To take the play out of a router's upright lead screw, a second nut floats under the spindle's holder and a spring pushes it up against the thread. Something must hold nut and spring there.

From the screw's axis and the holder's flat underside:
- Screw: 12 mm, 2 mm lead, passing right through.
- Nut: its body sits up in the holder's bore. Its flange lies under the holder, 25 mm across and 2 mm thick, with two flats 22 mm apart. It needs 0.3 mm of free movement toward the holder and must not turn.
- Wave spring below the flange: 15 mm inside, 20 mm outside, giving 60 N at a height of 2.3 mm.
- The holder has four M3 threads on a 30 mm square.
- Room: a 42 mm square, 40 mm deep.

Dusty air, constant small reversals. Quantity: 120 a year.

The stack sets the depth: 0.3 mm of float, 2 mm of flange and 2.3 mm of spring make a 4.6 mm pocket. In a 6 mm plate that leaves a floor of 1.4 mm. The spring presses it about 1.8 mm from the wall, which bends it to some 6 MPa.

The pocket keys the nut. It is 22.1 mm across the flats, so the nut can turn by about half a degree either way, or 0.003 mm of travel. The other way it is 25.4 mm, clear of the flange. Its corners have a 3.5 mm radius, which an end mill leaves by itself. A 14 mm eye lets the screw through and still carries the spring. The keyed shape ends 3 mm deep, 0.7 mm past the flange, and the pocket goes on to 4.6 mm as a 21 mm round, which centres the spring. In a keyed shape down to the floor it could slide 2.7 mm along the 25.4 mm, and the turning screw is only 1.5 mm from its bore, so the two could rub. The round leaves the spring 0.5 mm either way, and so at least 1 mm to the screw.

The outside is 40 mm square, with four countersunk M3 holes. I cut the blank from 6061 plate by laser, mill the pocket and anodise it.

CAD program (FreeCAD, mm):

```python
"""Spring cup, drawn upside down: z = 0 is the face against the holder's underside, the screw's axis is z, and +z points down."""

import FreeCAD as App
import Part
from FreeCAD import Vector

CLEARANCE = {2: 2.4, 3: 3.4, 4: 4.5, 5: 5.5, 6: 6.6, 8: 9}
COUNTERSINK = {3: 6.8, 4: 9.1}  # ISO 10642
NUT_FLANGE_D = 25
NUT_FLANGE = 2
NUT_PLATE_SIDE = 40
NUT_PLATE_HOLES = 30
NUT_PLATE_BEVEL = 1
Z_NUT_AF = 22
Z_NUT_FLOAT = 0.3
Z_SPRING, CUP_T, CUP_EYE, CUP_ROUND = (15, 20, 2.3), 6, 14, 3.5  # the spring's bore, outside and fitted height; its cup
BOTH = (1, -1)


def square(side, z):
    return [Vector(a * side / 2, b * side / 2, z) for a in BOTH for b in BOTH]


def drill(points, size, depth):
    """Clearance holes for countersunk screws, down from the points."""
    mouth = COUNTERSINK[size] / 2
    sink = mouth - size / 2 + 0.1
    tools = []
    for p in points:
        tools.append(Part.makeCylinder(CLEARANCE[size] / 2, depth, p - Vector(0, 0, depth)))
        tools.append(Part.makeCone(size / 2 - 0.1, mouth, sink, p - Vector(0, 0, sink)))
    return tools


def bevelled_square(side, bevel):
    h = side / 2
    k = h - bevel
    points = [(h, -k), (h, k), (k, h), (-k, h), (-h, k), (-h, -k), (-k, -h), (k, -h)]
    points.append(points[0])
    return Part.Face(Part.makePolygon([Vector(x, y, 0) for x, y in points]))


NUT_PLATE_RECESS = NUT_FLANGE_D + 0.4
CUP_SCREWS = square(NUT_PLATE_HOLES, CUP_T)
CUP_DEEP = Z_NUT_FLOAT + NUT_FLANGE + Z_SPRING[2]
CUP_KEY_DEEP, CUP_SPRING_D = 3, Z_SPRING[1] + 1  # the keyed shape ends past the nut's flange; the round beyond it centres the spring


def cup_pocket(depth):
    x, y = Z_NUT_AF + 0.1, NUT_PLATE_RECESS
    box = Part.makeBox(x, y, depth, Vector(-x / 2, -y / 2, 0))
    upright = [e for e in box.Edges if e.BoundBox.ZLength > depth / 2]
    return box.makeFillet(CUP_ROUND, upright)


cup = bevelled_square(NUT_PLATE_SIDE, NUT_PLATE_BEVEL).extrude(Vector(0, 0, CUP_T))
cup = cup.cut(Part.makeCylinder(CUP_EYE / 2, CUP_T))
cup = cup.cut(cup_pocket(CUP_KEY_DEEP))
cup = cup.cut(Part.makeCylinder(CUP_SPRING_D / 2, CUP_DEEP))
for tool in drill(CUP_SCREWS, 3, CUP_T):
    cup = cup.cut(tool)

result = cup.removeSplitter()
Part.show(result)
```
